- One sheet of a servo motor's stator stack, 40 mm long. It leads the field round the coils, and the stack also joins two housings.
- Rotor: eight poles, 143.6 mm across, running with a 0.7 mm gap; peak gap field about 1 T at 133 Hz.
- Winding: twelve coils, each spanning 45°, with one coil side to a slot. A side has 48 wires of 1.4 mm, is drawn in from the bore, and needs about 165 mm² inside a 0.3 mm liner.
- Housings: octagons 218 to 219 across flats. Each centres by four segments, 10 wide, from radius 101.5 to 104, at 22.5° and every 90°.
- Four M8 bolts at the same angles and two 6 mm pins at 157.5° and 337.5°, all on a 222 circle.
- 240,000 sheets a year.

At 240,000 sheets a year a progressive die pays, and it stamps the bore and the centring windows together, so the housings sit true to the air gap. The sheet is 0.5 mm M400-50A, which keeps eddy losses down at 133 Hz.

Twenty-four coil sides give 24 slots at 15°. The teeth have parallel flanks 11 mm apart; each gathers 19 mm of bore, so it works at about 1 x 19 / 11 = 1.7 T. The slots end in a round bottom at radius 93, which leaves about 17 mm of yoke behind them at the flats. Their mouths are 3.5 mm wide, so the 1.4 mm wires can be drawn in.

The outline is the housings' own octagon. Its corners give the bolts and pins a place outside the main path of the flux. The windows begin at radius 100.8, which leaves 7.8 mm of iron behind the slot.

The part in CadQuery (millimetres):

```python
"""Stator lamination."""

import math
import cadquery as cq

CLEARANCE = {2.5: 2.7, 3: 3.4, 4: 4.5, 5: 5.5, 8: 9}
BODY_AF, BODY_CORNER = 219, 3
SPIGOT_D = 208
SPIGOT_FROM = 101.5
SPIGOT_W = 10
WINDOW_PLAY = 0.7
TIE_PCD = 222
TIE_START = 22.5
TIE_BOLT = 8
DOWEL_ANGLES = (157.5, 337.5)
DOWEL_D = 6
SHEET_T = 0.5
BORE_D = 145
SLOTS = 24
SLOT_PITCH = 360 / SLOTS
TOOTH_W, SLOT_MOUTH, SLOT_FROM, SLOT_TO = 11, 3.5, 74.5, 93
SLOT_LEAN = math.radians(SLOT_PITCH / 2)
SLOT_CENTRE = (SLOT_TO + TOOTH_W / 2) / (1 + math.sin(SLOT_LEAN))
SLOT_R = SLOT_TO - SLOT_CENTRE


def polar(radius, degrees):
    return radius * math.cos(math.radians(degrees)), radius * math.sin(math.radians(degrees))


def circle_of(diameter, count, start=0):
    return [polar(diameter / 2, start + k * 360 / count) for k in range(count)]


TIE_HOLES = circle_of(TIE_PCD, 4, TIE_START)
DOWEL_HOLES = [polar(TIE_PCD / 2, a) for a in DOWEL_ANGLES]


def octagon(across, corner=BODY_CORNER):
    return (
        cq.Workplane("XY")
        .polyline(circle_of(across / math.cos(math.pi / 8), 8, 22.5))
        .close()
        .extrude(SHEET_T)
        .edges("|Z")
        .fillet(corner)
    )


def slot_half_width(radius):
    """Between teeth with parallel flanks."""
    return radius * math.tan(SLOT_LEAN) - TOOTH_W / 2 / math.cos(SLOT_LEAN)


def slot_outline(start):
    """A round-bottomed slot along x, from that radius outward."""
    end = SLOT_CENTRE - SLOT_R * math.sin(SLOT_LEAN)
    near, far = slot_half_width(start), slot_half_width(end)
    return (
        cq.Workplane("XY")
        .moveTo(end, far)
        .lineTo(start, near)
        .lineTo(start, -near)
        .lineTo(end, -far)
        .threePointArc((SLOT_TO, 0), (end, far))
        .close()
    )


def open_slot():
    """The slot with its mouth toward the bore."""
    mouth = cq.Workplane("XY").center(SLOT_FROM, 0).rect(TOOTH_W, SLOT_MOUTH).extrude(SHEET_T)
    return slot_outline(SLOT_FROM).extrude(SHEET_T).union(mouth)


def spigot_window():
    """Along x; a segment of each housing's spigot bears on its outer arc."""
    start = SPIGOT_FROM - WINDOW_PLAY
    half = (SPIGOT_W + 3 * WINDOW_PLAY) / 2
    end = math.sqrt((SPIGOT_D / 2) ** 2 - half**2)
    return (
        cq.Workplane("XY")
        .moveTo(start, half)
        .lineTo(start, -half)
        .lineTo(end, -half)
        .threePointArc((SPIGOT_D / 2, 0), (end, half))
        .close()
        .extrude(SHEET_T)
        .edges("|Z")
        .fillet(SHEET_T)
    )


def ring_of(tool, count, start):
    shape = tool.val()
    return (
        cq.Workplane("XY")
        .polarArray(0, start, 360, count)
        .eachpoint(lambda loc: shape.moved(loc))
    )


lamination = (
    octagon(BODY_AF)
    .faces(">Z")
    .workplane(origin=(0, 0, 0))
    .hole(BORE_D)
    .cut(ring_of(open_slot(), SLOTS, SLOT_PITCH / 2))
    .cut(ring_of(spigot_window(), 4, TIE_START))
    .pushPoints(TIE_HOLES)
    .hole(CLEARANCE[TIE_BOLT])
    .pushPoints(DOWEL_HOLES)
    .hole(DOWEL_D)
)

result = lamination
```
